Needed: 250 a year of the back plate of a blower wheel that runs at 2,800 rpm and is started for every blast, with up to 11 N m. It sits on the flange of an external-rotor motor, over a bell 150 mm in diameter, and is held by six M6 screws on a 172 mm circle. Twelve blades of 1.5 mm aluminium sheet stand on it, equally spaced. Each starts at radius 125, leaves the tangent there by 30°, and follows an arc of radius 190 until its tip reaches radius 166.7. Each has two tabs 1.8 mm high and 4° of that arc long, starting 3° and 16° from its heel. The wheel must pass a 345 mm opening.

The wheel starts with every user, so it should be light, and it has to weld to aluminium blades: I take 2 mm 5052-H32. The rim runs at 49 m/s, where a spinning ring of aluminium sees only ρv² = 6.5 MPa. At 11 N m each screw takes 11/(6 × 0.086) = 21 N.

A flat disc comes straight off the laser, with all its holes in one setting. The 150.3 bore centres it on the motor's bell. The outside is 335, just beyond the blade tips, with 5 mm to spare all round in the opening.

The 24 curved slots are 0.2 wider than the tabs and place every blade without a jig. The tabs end 0.2 below the far face, so they don't stand out. The welded wheel is balanced afterwards, on its motor, as the play in the bore lets it sit up to 0.15 off centre.

The model, in build123d:

```python
"""Impeller disc. Centred on the motor's bell; its slots place the blades."""

import math
from build123d import *

PLAY = 0.2  # by which the slots are wider and longer than the tabs
SCROLL_T = 1.5
WHEEL_D = 335
BLADES = 12
DISC_T = 2
BLADE_HEEL = 125
BLADE_R = 190
BLADE_ANGLE = 30
TENONS = (3, 16)
TENON_ARC = 4
ROTOR_D = 150
ROTOR_PCD = 172
CLEAR = {3: 3.4, 4: 4.5, 5: 5.5, 6: 6.6, 8: 9, 10: 12}
Z = Vector(0, 0, 1)


def aim(point, way):
    """A place at the point, with its z along the way."""
    return Plane(origin=point, z_dir=way).location


def circle_of(count, diameter, start=0):
    return [tuple(Vector(diameter / 2, 0).rotate(Axis.Z, start + k * 360 / count))[:2] for k in range(count)]


HEELS = [Rot(0, 0, k * 360 / BLADES) * Pos(BLADE_HEEL, 0) * Rot(0, 0, -BLADE_ANGLE) for k in range(BLADES)]
ROTOR_SCREWS = circle_of(6, ROTOR_PCD)


def rounded(length, width, radius=0, rim=0):
    """A rectangle about the origin, or only its rim."""
    with BuildSketch() as sketch:
        for inset, mode in ((0, Mode.ADD), (rim, Mode.SUBTRACT))[: 1 + bool(rim)]:
            if radius > inset:
                RectangleRounded(length - 2 * inset, width - 2 * inset, radius - inset, mode=mode)
            else:
                Rectangle(length - 2 * inset, width - 2 * inset, mode=mode)
    return sketch.sketch


def boss(d, z0, z1, at=(0, 0), mode=Mode.ADD):
    """A cylinder along z."""
    with Locations((*at, (z0 + z1) / 2)):
        Cylinder(d / 2, abs(z1 - z0), mode=mode)


def holes(d, points, way=Z, reach=5):
    """Holes along the way, reaching so far to each side of their points."""
    with Locations(*[aim(p, way) for p in points]):
        Cylinder(d / 2, 2 * reach, mode=Mode.SUBTRACT)


def blade_strip(start, arc, zs, play=0):
    """A strip along the blade's curve: from an angle, over an arc, between two heights."""
    axis, more = Axis((-BLADE_R, 0, 0), Z), math.degrees(play / BLADE_R)
    section = Plane.XZ * Pos(SCROLL_T / 2, sum(zs) / 2) * rounded(SCROLL_T + play, zs[1] - zs[0])
    with BuildPart() as strip:
        revolve(section.rotate(axis, start - more / 2), axis, arc + more)
    return strip.part


slots = [blade_strip(start, TENON_ARC, (0, DISC_T), PLAY) for start in TENONS]
with BuildPart() as p:
    boss(WHEEL_D, 0, DISC_T)
    holes(ROTOR_D + 0.3, [(0, 0)])
    holes(CLEAR[6], ROTOR_SCREWS)
    with Locations(*HEELS):
        add(slots, mode=Mode.SUBTRACT)

result = p.part
```
